The release coil of a small 24 V holding brake has 1485 turns of 0.2 mm enamelled wire, and needs a former that carries it through winding and insulates it from the steel around it. Coil and former go into a ring groove between 28 and 40 mm diameter, 18.5 mm deep from the pole face, and are potted there; nothing may stand above that face, where an armature closes. The coil gives off 6.5 W and reaches about 120 C, and we make 60,000 brakes a year.

Every tenth of a millimetre of wall is lost to copper, so the former is as thin as it will mould well: 0.9 mm at the flanges' rims and about 1 mm at the core. Glass-filled PBT does that and stands 120 C.

It is 18.2 mm long, which keeps it 0.3 mm under the pole face when it sits on the groove's floor. Inside and outside it has 0.1 mm of play, enough to drop in and let resin round it.

That leaves a winding space 16.1 mm long and 4.7 mm deep. With 0.2 mm kept free at the rim, the section is 16.1 x 4.5 = 73 mm², or 0.049 mm² a turn: a 0.22 mm square for each wire, so it has to be wound in neat layers. The mould's halves part across the axis to form this space, so the flanges lean by about 2 degrees; the bore leans by half a degree for its slide.

The part in OpenSCAD (millimetres):

```openscad
// Brake bobbin.

$fn = 192;

COIL_GROOVE_DS = [28, 40];
BOBBIN_L = 18.2;
BOBBIN_T = 0.9;
BOBBIN_PLAY = 0.1;
MOULD_DRAFT = 0.5;

BOBBIN_BORE = COIL_GROOVE_DS[0] + 2 * BOBBIN_PLAY;
BOBBIN_D = COIL_GROOVE_DS[1] - 2 * BOBBIN_PLAY;
BOBBIN_LEAN = BOBBIN_L * tan(MOULD_DRAFT);
BOBBIN_CORE_D = BOBBIN_BORE + 2 * (BOBBIN_T + BOBBIN_LEAN);

module bobbin() {
    bore = BOBBIN_BORE / 2;
    core = BOBBIN_CORE_D / 2;
    rim = BOBBIN_D / 2;

    rotate_extrude()
        polygon([
            [bore, 0],
            [rim, 0],
            [rim, BOBBIN_T],
            [core, BOBBIN_T + BOBBIN_LEAN],
            [core, BOBBIN_L - BOBBIN_T - BOBBIN_LEAN],
            [rim, BOBBIN_L - BOBBIN_T],
            [rim, BOBBIN_L],
            [bore + BOBBIN_LEAN, BOBBIN_L]
        ]);
}

bobbin();
```
